- Joins a forklift's rear rim to its hub.
- Datum: wheel axis and the hub's flange face.
- Hub: 116 mm barrel that centres the wheel; flange 190 across and 16 thick, with six M12 threads on a 155 circle. The bolts are 25 long.
- Rim: plain steel ring, 230 bore, around the same axis.
- Load: 14 kN upright, and 4 kN sideways at the tyre's 228 radius, reversing as the truck turns.
- Room: 30 outward from the flange face.
- The wheel comes off for tyre changes. 300 a year.

This is a flat ring, laser cut from S355 and welded into the rim. It is 229.8 mm across, so it drops into the 230 bore with 0.1 mm all round and needs no turning before welding. The 116.4 mm centre hole slides over the hub and carries the wheel while the bolts go in. Six 13.5 mm holes take the M12 bolts.

I choose 10 mm for the thickness. The 25 mm bolts then engage 15 mm in the flange, which is 1.25 diameters.

Stress does not decide it. Where the side force pulls the disc off the hub flange, the plate bends between the bolts and the rim, 37.5 mm apart. The force gives 4 x 0.228 = 0.9 kN m, say 1.0 with the upright load. That is 53 N/mm at the bolt circle; with both edges held, it bends the plate to about 60 MPa.

CAD program (CadQuery, mm):

```python
"""Rear wheel disc. z runs outward along the wheel axis; the hub's flange face lies at z = 71, and the disc from there to z = 81."""

import cadquery as cq

RIM_WALL = 12
BOSS_D = 116
REAR_RIM_D = 254
REAR_BOLT_CIRCLE = 155
CLEAR = {3: 3.4, 4: 4.5, 5: 5.5, 6: 6.6, 8: 9, 10: 11, 12: 13.5, 16: 17.5, 20: 22, 24: 26}

d = REAR_RIM_D
bore = BOSS_D
grip = 10

disc = (
    cq.Workplane("XY", origin=(0, 0, 81))
    .circle(d / 2 - RIM_WALL - 0.1)
    .circle((bore + 0.4) / 2)
    .polarArray(REAR_BOLT_CIRCLE / 2, 0, 360, 6)
    .circle(CLEAR[12] / 2)
    .extrude(-grip)
)

result = disc
```
